Needed: the shelf for the two raised levels of an open rack on a hospital cart, 40 a year. Take the middle of the rack as datum, x forward.

The rack is 650 x 400 mm outside, with a 40 mm square post in each corner. The posts belong to welded side frames whose position scatters a little. The shelf lies on a 40 mm wide bar along each side, between the posts, and at the rear on a cross bar 20 mm wide. No bar lies under it in front, where a low end bar, welded to both posts, is welded on top and holds its edge, flush with x = 325.

Each level carries 15 kg of trays, spread out. Hands load it from the rear and wipe it daily, and liquid must not stand at the posts.

With only 15 kg spread over it, the sheet can span the 320 mm between the bars alone. As a simple strip of 1 mm stainless 304 it sees about 64 MPa and sags about 7 mm; welding its edges to the bars reduces that. Thicker sheet would put weight high up for little gain.

It is one flat laser-cut piece. The main field is 566 x 390 mm, with a tongue 316 mm wide reaching out between the posts at each end. That leaves 2 mm round every post, which takes up the scatter of the side frames and lets liquid drain.

The sheet stops 5 mm inside the rack's sides and rear, and runs flush to the front for the end bar. It is too long for the tumbler, so its upper edges and the open lower front edge are broken by 0.3 mm on the grinder. Corners have a 2 mm radius.

CAD program (CadQuery, mm):

```python
"""Upper shelf."""

import cadquery as cq

EDGE_BREAK = 0.3  # x 45 degrees, ground where a hand meets the cut edge of a sheet that is too large to tumble
RACK_LENGTH = 650
RACK_WIDTH = 400
POST = 40
SHELF_THICK = 1
SHELF_INSET = 5
SHELF_GAP = 2  # round each post, for the scatter and shrinkage of the welded ladders; spray drains there
BAR_LENGTH, CROSS_LENGTH = RACK_LENGTH - 2 * POST, RACK_WIDTH - 2 * POST

front = RACK_LENGTH / 2
shelf = (
    cq.Workplane("XY")
    .rect(BAR_LENGTH - 2 * SHELF_GAP, RACK_WIDTH - 2 * SHELF_INSET)
    .extrude(SHELF_THICK)
    .union(
        cq.Workplane("XY")
        .center(SHELF_INSET / 2, 0)
        .rect(RACK_LENGTH - SHELF_INSET, CROSS_LENGTH - 2 * SHELF_GAP)
        .extrude(SHELF_THICK)
    )
    .edges("|Z")
    .fillet(2)
    .faces(">Z")
    .edges()
    .chamfer(EDGE_BREAK)
)

# the one open lower edge; the others lie on bars or face a post 2 mm away
lower_edge = (
    cq.Workplane("XZ")
    .polyline([(front - EDGE_BREAK, 0), (front, 0), (front, EDGE_BREAK)])
    .close()
    .extrude(RACK_WIDTH / 2, both=True)
)

result = shelf.cut(lower_edge)
```
